In the hip of a small walking robot, this part rocks sideways by 20 degrees each way and holds the servo that swings the thigh; 120 are needed a year. Measured from the crossing of the two axes, the roll bearings (4 mm bore, M3 shoulder screws) have their inner faces 15.6 mm in front and behind, the servo's case reaches 13 to each side, 10 to front and back, 30 up and 10 down, with M2 threads in both sides 13 up and 6 to front and back, and plug sockets 21.5 up in front and behind, while the driving pinion (28 teeth, module 1) is centred 49 up with its teeth 3 to 13 in front. Thigh plates lie 15.5 to 17 out at each side, with wings level with the axis and 12.5 long that must stop at 25 degrees of swing; the pinion pushes with 143 N at stall and must never leave its mesh, even when turned by hand.

The centre distance of 49 mm and 28 teeth fix the mating gear at 70 teeth. A swing of 20 degrees each way uses only a sector of it, so I make eleven teeth. Sector, servo pocket, pivots and stops all point different ways, which suits one PA12 print. It is sintered with the pivot bores upright, to keep them and the teeth round.

With a 10 mm face the teeth see about 33 MPa at 143 N, against some 48 for the material. A ledge at each end of the sector meets the pinion's tips at 23 degrees, before the mesh runs out.

The servo slides up between 2 mm cheeks with 0.15 mm of play a side and a 0.6 mm lead-in. Slots in front and behind reach its plugs. M3 inserts take the shoulder screws, and small round pads touch only the bearings' inner rings. Four lugs on the cheeks stop the thigh plates' wings. A groove marks the middle tooth for timing.

CAD program (CadQuery, mm):

```python
"""Hip cradle. The front is -y; z counts from the floor, so the two axes cross at (0, 0, HIP_Z)."""

import math
import cadquery as cq

HIP_Z = 115
WALL = 2
PLAY = 0.2
FORK, LEAD = 0.15, 0.6  # play on each side of a servo in its fork, and the lead-in of forks and pockets
SHEET, PLATE = 1.5, 2  # limb links and frame, each bent at a radius of its thickness
M2 = 2.2
SERVO_W = 20
CASE_HOLE_X = 6
STD_TAIL = 30
STD_FACE = 13
STD_HORN = 15.5
STD_HOLES = (13, 26)
STD_PLUG = 21.5
LINK_R = 9
PIVOT_W = 3
PIVOT_FLANGE = 0.6
INSERT_D = 4
HIP_ROLL = 20
HIP_PITCH = 25
MODULE, SECTOR_TEETH, PINION_TEETH, BACKLASH = 1, 70, 28, 0.1  # hip roll gears
GEAR_W = 10
PINION_HUB = 2.5
PINION_Z = HIP_Z + MODULE * (SECTOR_TEETH + PINION_TEETH) / 2
HANGER_Y = 16
CRADLE_Y = HANGER_Y + PLATE + PIVOT_FLANGE - PIVOT_W
LINK_WING = 12.5
OVERRUN = 3
ROLL_LEDGE_X, ROLL_LEDGE_H = 22.5, 10  # a ledge at each end of the hip's sector meets the pinion's tips


def flank(teeth, radius):
    """Half the angle of an involute tooth at a radius."""
    pitch, angle = MODULE * teeth / 2, math.radians(20)
    roll = math.acos(min(pitch * math.cos(angle) / radius, 1))
    return (math.pi * MODULE / 2 - BACKLASH) / (2 * pitch) + math.tan(angle) - angle - math.tan(roll) + roll


def gear(teeth, angles, width):
    """A sector with teeth at the angles from +z, centred on the origin, with its back at y = 0."""
    pitch = MODULE * teeth / 2
    radii = [pitch + MODULE * f for f in (-1.25, -0.6, 0, 0.5, 1)]
    at = lambda r, a: (-r * math.sin(a), r * math.cos(a))
    sides = [[at(r, math.radians(a) + way * flank(teeth, r)) for r in radii[::-way]] for a in angles for way in (-1, 1)]
    first, last = sides[0][0], sides[-1][-1]
    profile = cq.Workplane("XZ").moveTo(*first).spline(sides[0][1:], includeCurrent=True)
    for side in sides[1:]:
        profile = profile.lineTo(*side[0]).spline(side[1:], includeCurrent=True)
    profile = profile.lineTo(last[0] * 0.93, last[1] * 0.93).lineTo(first[0] * 0.93, first[1] * 0.93)
    return profile.close().extrude(width)


def mouth(plane, half_width, at, reach):
    """A lead-in: a gap that opens downward at z = at widens there."""
    w, inner = half_width, at + LEAD
    corners = [(-w, inner), (w, inner), (w + LEAD, at), (-w - LEAD, at)]
    return cq.Workplane(plane).polyline(corners).close().extrude(reach, both=True)


def swung(point, centre, degrees):
    """A point of a sketch, turned counter-clockwise about another."""
    u, v, a = point[0] - centre[0], point[1] - centre[1], math.radians(degrees)
    return centre[0] + u * math.cos(a) - v * math.sin(a), centre[1] + u * math.sin(a) + v * math.cos(a)


gap, inside, top, ear = STD_FACE + FORK, SERVO_W / 2 + PLAY, HIP_Z + STD_TAIL + PLAY, CRADLE_Y - 0.5
x, root, front = gap + WALL, MODULE * (SECTOR_TEETH / 2 - 1.25), -HANGER_Y - PLATE + STD_HORN - STD_FACE + PINION_HUB
back = front + GEAR_W
upright = (True, True, False)

roof = (
    cq.Workplane("XY", origin=(0, 0, HIP_Z + 16))
    .box(2 * x, 2 * (inside + WALL), top + 1.6 - HIP_Z - 16, centered=upright)
    .edges("|Y").fillet(1)
)
case = (
    cq.Workplane("XY", origin=(0, 0, HIP_Z + 10))
    .box(2 * x, 2 * (inside + WALL), top - HIP_Z - 10, centered=upright)
    .edges("|X").fillet(2)
)
ears = (
    cq.Workplane("XY", origin=(0, 0, HIP_Z - 5.5))
    .box(11, 2 * ear, 24, centered=upright)
    .edges("|Y and <Z").fillet(5)
    .edges("|Y and >Z").fillet(1)
)
pivots = cq.Workplane("XZ", origin=(0, 0, HIP_Z)).circle(6.4 / 2).extrude(CRADLE_Y, both=True)
gear_base = cq.Workplane("XY", origin=(0, front, top - 3)).box(25, GEAR_W, 4.6, centered=(True, False, False))
cradle = roof.union(case).union(ears).union(pivots).union(gear_base)

# clear of the pinion's tips
clearance = (
    cq.Workplane("XY", origin=(0, front, HIP_Z + 20))
    .box(40, GEAR_W + 0.5, top + 2 - HIP_Z - 20, centered=(True, False, False))
    .cut(cq.Workplane("XZ", origin=(0, 0, HIP_Z)).circle(root - 0.1).extrude(20))
)
cradle = cradle.cut(clearance)
sector = gear(SECTOR_TEETH, [k * 360 / SECTOR_TEETH for k in range(-5, 6)], GEAR_W)
cradle = cradle.union(sector.translate((0, back, HIP_Z)))

# stops that keep the sector in mesh
ledge = swung((0, PINION_Z), (0, HIP_Z), HIP_ROLL + OVERRUN)[1] - MODULE * (PINION_TEETH / 2 + 1)
end = [(x, ledge - ROLL_LEDGE_H), (ROLL_LEDGE_X, ledge - WALL), (ROLL_LEDGE_X, ledge)]
cradle = cradle.union(
    cq.Workplane("XZ", origin=(0, back, 0))
    .polyline(end + [(-u, z) for u, z in reversed(end)])
    .close()
    .extrude(back + inside + WALL)
)

# stops for the thigh links' wings
near, far = (swung((r, HIP_Z), (0, HIP_Z), HIP_PITCH) for r in (LINK_R + 0.5, LINK_WING + 0.5))
lug = [near, far, (far[0], HIP_Z + 9), (far[0] - 1.5, HIP_Z + 12), (near[0], HIP_Z + 12)]
for s in (1, -1):
    for start in (gap, -STD_HORN - SHEET):
        cradle = cradle.union(
            cq.Workplane("YZ", origin=(start, 0, 0))
            .polyline([(s * y, z) for y, z in lug])
            .close()
            .extrude(STD_HORN + SHEET - gap)
        )

pocket = cq.Workplane("XY", origin=(0, 0, HIP_Z - 6)).box(2 * gap, 2 * inside, top - HIP_Z + 6, centered=upright)
cradle = (
    cradle.cut(pocket)
    .cut(mouth("XZ", gap, HIP_Z + 10, near[0]))
    .cut(mouth("YZ", inside, HIP_Z - 5.5, 6))
)

case_holes = (
    cq.Workplane("YZ", origin=(0, 0, HIP_Z + STD_HOLES[0]))
    .pushPoints([(CASE_HOLE_X, 0), (-CASE_HOLE_X, 0)])
    .circle(M2 / 2)
    .extrude(x, both=True)
)
inserts = cq.Workplane("XZ", origin=(0, 0, HIP_Z)).circle(INSERT_D / 2).extrude(CRADLE_Y, both=True)
# to the bus sockets
plug = cq.Workplane("XY", origin=(0, 0, HIP_Z + STD_PLUG)).box(12, 2 * CRADLE_Y, 5).edges("|Y").fillet(1)
# timing mark of the middle tooth
mark = cq.Workplane("XY", origin=(0, back + 1, top + 1.1)).box(0.8, 5, 0.5, centered=(True, False, False))
cradle = cradle.cut(case_holes).cut(inserts).cut(plug).cut(mark)

result = cradle
```
